- One of two level side members of a landing frame under a 34.9 kg quadcopter. It joins the front and rear legs to the cross beam.
- Measured from its middle: a slit clamp, bored 22 mm and 44 mm long, grips it at 0. At each end a slit socket, bored 22 mm, runs from 323 mm out to a shoulder at 355 mm.
- The feet stand 535 mm from the middle, in front and behind. In the worst landing each pushes up with 300 N, and the frame should spring rather than stay bent.
- Used outdoors, on wet and gritty ground.
- 200 a year.

The clamps fix the outside at 22 mm and the shoulders fix the length at 710 mm, so wall and alloy are what I choose. Bending is greatest at the edge of the middle clamp: 300 N x 513 mm = 154 N m. A wall of 1.5 mm has a section modulus of 464 mm³ and reaches 332 MPa. A 1 mm wall has 331 mm³ and would reach 465 MPa, too near the yield of 7075-T6 at about 500. So it is 22 x 1.5 mm drawn 7075 tube, black anodised against the weather.

It is sawn square to length and has no holes. The three clamps hold it by friction, and a cross hole at the middle clamp would weaken the tube where it works hardest.

CAD program (FreeCAD, mm):

```python
"""Rail. Origin at one end, with the tube along z: the middle, from which the brief measures, is at z = 355."""

import FreeCAD as App
import Part
from FreeCAD import Vector

HALF_RAIL = 365
RAIL_D = 22
FRAME_WALL = 1.5  # beam and rails take a landing at 1 m/s and 34.9 kg in 68 mm, at 350 MPa
ELBOW_RAIL = (10, 42)


def tube(d, wall, length):
    outer = Part.makeCylinder(d / 2, length)
    bore = Part.makeCylinder(d / 2 - wall, length + 2, Vector(0, 0, -1))
    return outer.cut(bore)


def make_rail():
    return tube(RAIL_D, FRAME_WALL, 2 * (HALF_RAIL - ELBOW_RAIL[0]))


result = make_rail()
Part.show(result)
```
